- Closes the gap between a drone's motor pod and the spinning motor drum, so that cooling air comes only from the pod.
- Datum: rotor axis, z = 0 at the arm tube's axis, x outward, mm.
- Below: the pod's rim at z = 30, with corners near (94, ±23), (32, ±84), (-32, ±85) and (-78, ±62). Pilot holes for 2.9 mm tapping screws at (-22, ±79).
- Above: the drum, 148 mm across, lower edge at z = 56, up to 2600 rpm. It must never touch.
- At x = -78 stands a controller case, with a window toward the motor, 110 mm wide and up to z = 46. An 84 mm wide platform, top at z = 31, runs from it to the motor.
- It is fitted before the motor, but its screws are driven with the motor on.
- Wash, rain, vibration; no other load.
- 800 a year.

The job is to lead from a many-sided rim to a circle, in 24.5 mm of height. That shape suits a moulding. PA6-GF30 keeps its form near the motor's heat, and 2 mm of wall is enough where only air pushes.

The top is a ring 151 mm across at z = 54.5. It ends 1.5 mm under the drum's edge, close enough to hold back most of the stray air and far enough not to rub.

The two screws stand 82 mm from the axis, outside the drum, so a driver reaches them from above with the motor fitted. Each goes through a post with a 6 mm well and clamps 3 mm of plastic.

The back wall has an opening 90 mm wide and up to z = 46, which lets the platform through with 3 mm a side. The gate is under this wall, where the controller case hides its scar.

The part in FreeCAD (millimetres):

```python
"""Pod skirt."""

import math
import FreeCAD as App
import Part
from FreeCAD import Vector

DRAFT = 0.7  # degrees, on mouldings
ESC_TO = -78
ESC_WINDOW = (110, 46)  # toward the motor
POD_WALL = 2
POD_RINGS = [(30, [(94, 23), (32, 84), (-32, 85), (-78, 62), (-136, 62)]), (-8, [(85, 25), (26, 74), (-30, 75), (-78, 57), (-133, 54)]),
             (-33, [(70, 24), (20, 32), (-30, 32), (-78, 27), (-117, 24)])]  # height, half outline
POD_BLEND = 7
POD_RIM = POD_RINGS[0][0]
SKIRT_D, SKIRT_TOP, SKIRT_SCREWS, SKIRT_SEAT = 151, 54.5, [(-22, -79), (-22, 79)], 3


def block(xs, ys, zs):
    """A box between two values on each axis."""
    return Part.makeBox(abs(xs[1] - xs[0]), abs(ys[1] - ys[0]), abs(zs[1] - zs[0]), Vector(min(xs), min(ys), min(zs)))


def rod(at, d, length, end_d=None):
    """A cylinder, or with end_d a cone, from a point."""
    if end_d:
        return Part.makeCone(d / 2, end_d / 2, length, Vector(*at))
    return Part.makeCylinder(d / 2, length, Vector(*at))


def drafted(d, length):
    """The diameter that d grows to over length."""
    return d + 2 * length * math.tan(math.radians(DRAFT))


def polar(radius, degrees):
    return radius * math.cos(math.radians(degrees)), radius * math.sin(math.radians(degrees))


def inset(grid, wall):
    """A closed grid of points moved by wall along the normals of the facets that meet in each."""
    moved = []
    for i, row in enumerate(grid):
        moved.append([])
        for j, point in enumerate(row):
            normals = [(grid[i + a][j] - point).cross(row[(j + b) % len(row)] - point).normalize() * (a * b)
                       for a in (-1, 1) for b in (-1, 1) if 0 <= i + a < len(grid)]
            mean = sum(normals, Vector()).normalize()
            moved[-1].append(point + mean * (wall * len(normals) / sum(mean.dot(n) for n in normals)))
    return moved


def at_height(a, b, z):
    return a + (b - a) * ((z - a.z) / (b.z - a.z))


def softened(points, length):
    """A closed wire through points, with every corner blended."""
    ends = [[corner + (p - corner).normalize() * length for p in (before, after)]
            for before, corner, after in zip([points[-1], *points], points, [*points[1:], points[0]])]
    edges = []
    for (a, b), corner, (c, _) in zip(ends, points, [*ends[1:], ends[0]]):
        blend = Part.BezierCurve()
        blend.setPoles([a, corner, b])
        edges += [blend.toShape(), Part.LineSegment(b, c).toShape()]
    return Part.Wire(edges)


def pod_ring(z, half):
    return [Vector(x, y, z) for x, y in [*half, *((x, -y) for x, y in reversed(half))]]


def skirt_body(wall=0, past=0):
    """From the pod's rim in to a circle under the drum."""
    foot = pod_ring(POD_RIM, [*POD_RINGS[0][1][:3], (ESC_TO + 0.5, POD_RINGS[0][1][3][1])])
    head = [Vector(*polar(SKIRT_D / 2, math.degrees(math.atan2(p.y, p.x))), SKIRT_TOP) for p in foot]
    lower = [at_height(a, b, POD_RIM - past) for a, b in zip(*inset([head, foot], -wall))]
    rim = softened(lower, POD_BLEND - wall / 3)

    def on_circle(p):
        return Vector(*polar(SKIRT_D / 2 - 1.2 * wall, math.degrees(math.atan2(p.y, p.x))), SKIRT_TOP + past)

    arcs = []
    for edge in rim.Edges:
        first, last = edge.FirstParameter, edge.LastParameter
        arcs.append(Part.Arc(*(on_circle(edge.valueAt(t)) for t in (first, (first + last) / 2, last))).toShape())
    return Part.makeLoft([rim, Part.Wire(arcs)], True, True)


def skirt_openings():
    return block((ESC_TO - 5, -56), (-45, 45), (POD_RIM - 5, ESC_WINDOW[1]))


def skirt_cores():
    cores = []
    for x, y in SKIRT_SCREWS:
        cores.append(rod((x, y, POD_RIM + SKIRT_SEAT), 6, 25, end_d=drafted(6, 25)))
        cores.append(rod((x, y, POD_RIM), 3.2, SKIRT_SEAT))
    return cores


post_limit = skirt_body(POD_WALL / 2, 0.2)
posts = [rod((x, y, POD_RIM), 9, SKIRT_TOP - POD_RIM, end_d=drafted(9, SKIRT_TOP - POD_RIM)).common(post_limit)
         for x, y in SKIRT_SCREWS]

skirt = skirt_body().cut(skirt_body(POD_WALL, 0.2))
skirt = skirt.multiFuse(posts).removeSplitter()
skirt = skirt.cut(skirt_openings())
for core in skirt_cores():
    skirt = skirt.cut(core)

result = skirt
Part.show(result)
```
